The shell is the middle section of a small servo's case, and the motor's only good path for heat: about 2.5 W when it holds a load. Heights are from the shell's lower face, x from the output axis.

- Covers above and below: 40 × 20 mm, corners R1.5, x = −10 to 30, 17.1 mm apart. The upper one stands on the gear deck, not on the shell.
- Motor, hung from the deck: 17 mm across, axis at x = 18.6, reaching from height 12 down past the lower face.
- Gear deck, lowered in from above: 38.3 × 18.3 mm, underside at height 12.
- Sensor holder under the deck: 14.4 mm across at x = 0, with the sensor's lugs down to height 3.9. The sensor's screw, at x = 5.4, y = 5.4, has a 6 mm head between heights 4.1 and 5.7.
- Circuit board, from below: 18.1 mm wide from x = −9.05, upper face at height 2.
- M2 screws at x = −7.6 and 27.6, y = ±7.6. They reach down to height 7.6 from above, and up to height 5 from below.
- 50,000 a year, indoors.

Heat decides the material: aluminium conducts several hundred times better than nylon. The section is nearly constant along its 17 mm, so 6063-T6 is extruded and sawn, and only the ends and the motor's bore are milled.

A curved web closes round the motor. It is extruded with a 16.8 mm bore and milled to 17.3 mm, which leaves 0.15 mm a side round the can and 1.25 mm of web. The bore is milled in line with the deck's pocket, because the motor hangs from the deck.

The upper pocket is 38.5 × 18.5 mm and 5 mm deep, giving the deck 0.1 mm a side. The lower one is 2 mm deep and stops the board. Both leave a 0.75 mm wall and have a 45° lead-in.

The four screw holes are 1.6 mm ports, open to the inside through 1 mm slots, so the die needs no free-standing cores that thin. They are tapped M2 for 5.8 mm, from the lower face and from the upper pocket's floor, deeper than either screw reaches. The sensor's side has a 1.45 mm wall, 0.18 mm from the head of the sensor's screw. That is too little: the deck's play can take 0.1 mm of it, and an extruded wall can come out 0.15 mm too thick, so the head may foul the wall. `SHELL_WALL` must come down to 1.3 mm, which makes the gap 0.33 mm and leaves 0.08 mm at worst.

The part in FreeCAD (millimetres):

```python
"""Middle shell."""

import math
import FreeCAD as App
import Part
from FreeCAD import Vector

CASE_L, CASE_W, CORNER_R = 40, 20, 1.5
CASE_X = 10  # middle of the case, from the output axis
SHELL_H = 17
SEAM_EDGE = 0.15
SCREW_IN = 2.4  # case screws, from both sides of a corner
SCREW_DX, SCREW_DY = CASE_L / 2 - SCREW_IN, CASE_W / 2 - SCREW_IN
CORNERS = [(CASE_X + i * SCREW_DX, j * SCREW_DY) for i in (-1, 1) for j in (-1, 1)]
M2 = 2
M2_CORE = 1.6
COLUMN_R = 1.9  # round each case screw
SHELL_WALL, RIB_WALL, PORT_R, PORT_SLOT, PORT_TAP_H = 1.45, 1.5, 2.1, 1, 5.8
CRADLE_CORE, CRADLE_D = 16.8, 17.3  # round the motor: as extruded, and as milled true to the deck's rebate
END_ROOM_W = 11  # between the ribs' horns, behind the motor
REBATE_WALL, REBATE_R = 0.75, 1.1
DECK_REBATE_H, BOARD_REBATE_H = 5, 2
LEAD_IN = 0.3
GEAR_MODULE = 0.3
MOTOR_PINION_TEETH, FIRST_WHEEL_TEETH = 8, 45
CENTRE_X = 10.65  # x of the wheel that the motor's pinion drives; the two gears set the motor's place
MOTOR_X = CENTRE_X + GEAR_MODULE * (MOTOR_PINION_TEETH + FIRST_WHEEL_TEETH) / 2
BREAK = 0.1  # the lead-ins run on this far past the rebates' walls


def rounded(corners):
    """A face with square corners, given as (x, y, radius) from the middle of the case."""
    points = [Vector(CASE_X + x, y, 0) for x, y, r in corners]
    arcs = []
    for i, (x, y, r) in enumerate(corners):
        p = points[i]
        to_last = (points[i - 1] - p).normalize()
        to_next = (points(i + 1) if callable(points) else points[(i + 1) % len(points)]) - p
        to_next.normalize()
        inward = to_last + to_next
        middle = p + inward * (r * (1 - 1 / math.sqrt(2)))
        arcs.append((p + to_last * r, middle, p + to_next * r))
    edges = []
    for i, (start, middle, end) in enumerate(arcs):
        edges.append(Part.Arc(start, middle, end).toShape())
        edges.append(Part.LineSegment(end, arcs[(i + 1) % len(arcs)][0]).toShape())
    return Part.Face(Part.Wire(edges))


def prism(face, z0, z1):
    return face.translated(Vector(0, 0, min(z0, z1))).extrude(Vector(0, 0, abs(z1 - z0)))


def upright_edges(shape):
    """The edges along the full height of the extruded section."""
    return [e for e in shape.Edges if abs(e.CenterOfMass.z - SHELL_H / 2) < 0.01]


def rounded_rectangle(wall, r):
    a, b = CASE_L / 2 - wall, CASE_W / 2 - wall
    return rounded([(a, -b, r), (a, b, r), (-a, b, r), (-a, -b, r)])


def footprint():
    return rounded_rectangle(0, CORNER_R)


def room(wall, column_r, corner_r):
    """The inside of the case behind a wall of that thickness, clear of the screw columns."""
    a, b = CASE_L / 2 - wall, CASE_W / 2 - wall
    c, d = SCREW_DX - column_r, SCREW_DY - column_r
    return rounded([
        (a, -d, corner_r), (a, d, corner_r), (c, d, column_r),
        (c, b, corner_r), (-c, b, corner_r), (-c, d, column_r),
        (-a, d, corner_r), (-a, -d, corner_r), (-c, -d, column_r),
        (-c, -b, corner_r), (c, -b, corner_r), (c, -d, column_r),
    ])


def front_room():
    """The room for potentiometer and board, in front of the motor's ribs."""
    inside = prism(room(SHELL_WALL, PORT_R, 0.5), 0, SHELL_H)
    ribs = Part.makeCylinder(CRADLE_CORE / 2 + RIB_WALL, SHELL_H, Vector(MOTOR_X, 0, 0))
    behind = Part.makeBox(CASE_L, CASE_W, SHELL_H, Vector(MOTOR_X, -CASE_W / 2, 0))
    front = inside.cut(ribs).cut(behind).removeSplitter()
    return front.makeFillet(0.8, [e for e in upright_edges(front) if e.CenterOfMass.x > CASE_X])


def back_room():
    """The room for the motor, and the one behind it."""
    end_x = CASE_X + CASE_L / 2 - SHELL_WALL
    bore = Part.makeCylinder(CRADLE_CORE / 2, SHELL_H, Vector(MOTOR_X, 0, 0))
    end_room = Part.makeBox(end_x - MOTOR_X, END_ROOM_W, SHELL_H, Vector(MOTOR_X, -END_ROOM_W / 2, 0))
    back = bore.fuse(end_room).removeSplitter()
    horns = [
        e for e in upright_edges(back)
        if abs(abs(e.CenterOfMass.y) - END_ROOM_W / 2) < 0.01 and e.CenterOfMass.x < end_x - 1
    ]
    return back.makeFillet(0.5, horns)


def screw_port(x, y):
    """An open screw port, tapped from both ends."""
    core = Part.makeCylinder(M2_CORE / 2, SHELL_H)
    slot = Part.makeBox(PORT_R + 0.5, PORT_SLOT, SHELL_H, Vector(0, -PORT_SLOT / 2, 0))
    taps = [Part.makeCylinder(M2 / 2, PORT_TAP_H, Vector(0, 0, z)) for z in (0, ledge - PORT_TAP_H)]
    port = core.multiFuse([slot] + taps).removeSplitter()
    opening = -math.copysign(45 if x < 0 else 90, y)
    return port.rotated(Vector(0, 0, 0), Vector(0, 0, 1), opening).translated(Vector(x, y, 0))


def board_rebate(play=0):
    return room(REBATE_WALL + play, COLUMN_R + play, REBATE_R - play)


def deck_rebate(play=0):
    return rounded_rectangle(REBATE_WALL + play, REBATE_R - play)


def lead_in(face, mouth, end):
    """Narrows at 45 degrees from the rebate's mouth to the end."""
    body = prism(face, 2 * mouth - end, end)
    rim = [e for e in body.Edges if abs(e.CenterOfMass.z - end) < 0.01]
    return body.makeChamfer(abs(end - mouth), rim)


ledge = SHELL_H - DECK_REBATE_H
shell = prism(footprint(), 0, SHELL_H)
seams = [e for e in shell.Edges if abs(e.CenterOfMass.z - SHELL_H / 2) > 1]
shell = shell.makeChamfer(SEAM_EDGE, seams)

# The extruded section: a room for potentiometer and board, ribs round the motor, four open screw ports
shell = shell.cut(front_room()).cut(back_room())
for x, y in CORNERS:
    shell = shell.cut(screw_port(x, y))

# Rebates for the deck above and the board below, each with a lead-in, and the motor's cradle
for mouth, inward, rebate, depth in ((SHELL_H, -1, deck_rebate, DECK_REBATE_H), (0, 1, board_rebate, BOARD_REBATE_H)):
    shell = shell.cut(prism(rebate(), mouth, mouth + inward * depth))
    shell = shell.cut(lead_in(rebate(-LEAD_IN), mouth, mouth + inward * (LEAD_IN + BREAK)))
shell = shell.cut(Part.makeCylinder(CRADLE_D / 2, ledge - BOARD_REBATE_H, Vector(MOTOR_X, 0, BOARD_REBATE_H)))

result = shell.removeSplitter()
Part.show(result)
```
